- Running surface for the lip seal at a servo motor's output shaft. The shaft itself is soft steel.
- 3,000 a year.
- Datum: the sleeve's front end, z = 0, rearward positive.
- Shaft seat: 35.01 mm, starting 3.5 mm in front of the datum. The sleeve goes on from the front.
- Seal: 40 x 52 x 7, fluoroelastomer, from z = 2 to 9. Its dust lip runs at z = 3.0 to 3.4 and its main lip at 7.0. It is pushed on after the sleeve, also from the front.
- A circlip on the shaft begins at z = 15.
- 3000 rpm in both directions, with coolant and fine chips outside.
- No liquid may creep between sleeve and shaft.

At 3000 rpm a 40 mm surface passes the lips at 6.3 m/s, with grit about, so it has to be hard and smooth. I turn the sleeve from 100Cr6 tube, harden it to 60 HRC and grind it inside and out. The outside is plunge ground, which leaves no spiral to pump liquid past the lip.

The bore is 34.98 on a 35.01 seat. That 0.03 mm press holds the sleeve and closes the path beneath it. The wall is 2.5 mm.

The seal is pushed over the front end, so that end begins at 37 mm and rises at 30° to the full 40 within 2.6 mm. The dust lip, at 3.0, then already runs on the cylinder. With a length of 11 mm the sleeve carries the main lip with 4 mm to spare, and ends 4 mm before the circlip.

The model, in CadQuery:

```python
"""Seal sleeve."""

import cadquery as cq

SEAL = (40, 52, 7)
SLEEVE_L = 11
SLEEVE_BORE = 34.98
SLEEVE_NOSE, SLEEVE_LEAD = 37, 2.6  # lead-in of 30 degrees for the seal's lip, to ISO 6194-1

r, bore = SEAL[0] / 2, SLEEVE_BORE / 2
sleeve = (
    cq.Workplane("XZ")
    .polyline([
        (bore, 0),
        (SLEEVE_NOSE / 2, 0),
        (r, SLEEVE_LEAD),
        (r, SLEEVE_L),
        (bore + 0.5, SLEEVE_L),
        (bore, SLEEVE_L - 0.5),
    ])
    .close()
    .revolve(360, (0, 0, 0), (0, 1, 0))
)

result = sleeve
```
